Raise and hold a dome camera on the flat top of a road robot, near its front edge. 200 a year, out in the rain.

Take the camera's middle on the deck as datum, x to the right as seen from in front, y rearwards, in mm. The camera weighs 0.14 kg and is 75 across with its lugs. Four M3 threads in its underside, 30 apart in x and 24 in y, are the only way to hold it. The deck offers two M4 screw points at x ±49.5, y −3.

Two antennas, 13 across, stand at x ±77, y 20. The deck's front edge is at y −23. The camera's lead, 5.5 thick, comes out of its underside at x 0, y 29, and runs forward along the deck at x 66, between the support and the antenna.

The camera must come off the deck together with its support, without the dome being opened or the M3 screws touched.

The M3 screws go in from below, so there must be space under the camera. The M4 screws must be reached from above with the camera in place. A bridge does both: 1.5 mm S235, folded four times, tumbled and powder-coated.

It is 122 wide, 44 deep and 17 high, and ends 9.5 short of the antennas, which lets the lead through. The feet turn inwards and take the M4 screws in 4.5 holes.

Turning them inwards saves no width. With the legs' outer faces at x ±43 and the feet turned outwards to ±56, the bridge would be 112 wide, its screws would lie open to the key, and it would need neither the holes above them nor a mandrel. The part as drawn does its work, but the other is simpler to make and should be drawn before a mandrel is made.

Right above each foot hole the top has an 8 mm hole. It lies outside the camera's 75 mm round, and a 7.6 mm screw head drops through it with the key behind. The 14 mm between foot and top holds an M4 × 10 screw with its head, 12.2 in all.

The feet are folded first, then the legs over a mandrel, since no punch fits between foot and top.

The model, in OpenSCAD:

```openscad
// Camera bracket. A bridge with its feet turned in; the key reaches their screws through the top.

$fn = 96;
eps = 0.01;

// ISO 273, medium
CLEAR_M3 = 3.4;
CLEAR_M4 = 4.5;

END_SCREW_X = 49.5;
END_SCREW_Y = 224;
BRACKET_W = 122;
BRACKET_L = 44;
BRACKET_H = 17;
BRACKET_LIP = 18;
BRACKET_T = 1.5;
ACCESS_D = 8;
CAMERA_Y = -221;
CAMERA_SCREWS = [30, 24];
BOTH = [1, -1];
FRONT_SCREWS = [for (s = BOTH) [s * END_SCREW_X, -END_SCREW_Y]];

// The four corners of a rectangle.
function corners(size) = [for (i = BOTH, k = BOTH) [i * size[0] / 2, k * size[1] / 2]];

t = BRACKET_T;
lip = BRACKET_W / 2 - BRACKET_LIP;

module outline() {
    translate([-BRACKET_W / 2, 0]) square([BRACKET_W, BRACKET_H]);
}

// Section of the folded sheet; every inside radius is one thickness.
module folded() {
    difference() {
        offset(r = 2 * t) offset(delta = -2 * t) outline();
        offset(r = t) offset(delta = -2 * t) outline();
        translate([-lip, -eps]) square([2 * lip, 2 * t + eps]);
    }
}

// A hole through one thickness of sheet, whose underside is at z.
module sheet_hole(d, z) {
    translate([0, 0, z - eps]) cylinder(d = d, h = t + 2 * eps);
}

difference() {
    rotate([90, 0, 0])
        linear_extrude(height = BRACKET_L, center = true) folded();

    for (p = FRONT_SCREWS)
        translate([p[0], p[1] - CAMERA_Y, 0]) {
            sheet_hole(CLEAR_M4, 0);
            sheet_hole(ACCESS_D, BRACKET_H - t);
        }

    for (p = corners(CAMERA_SCREWS))
        translate(p) sheet_hole(CLEAR_M3, BRACKET_H - t);
}
```
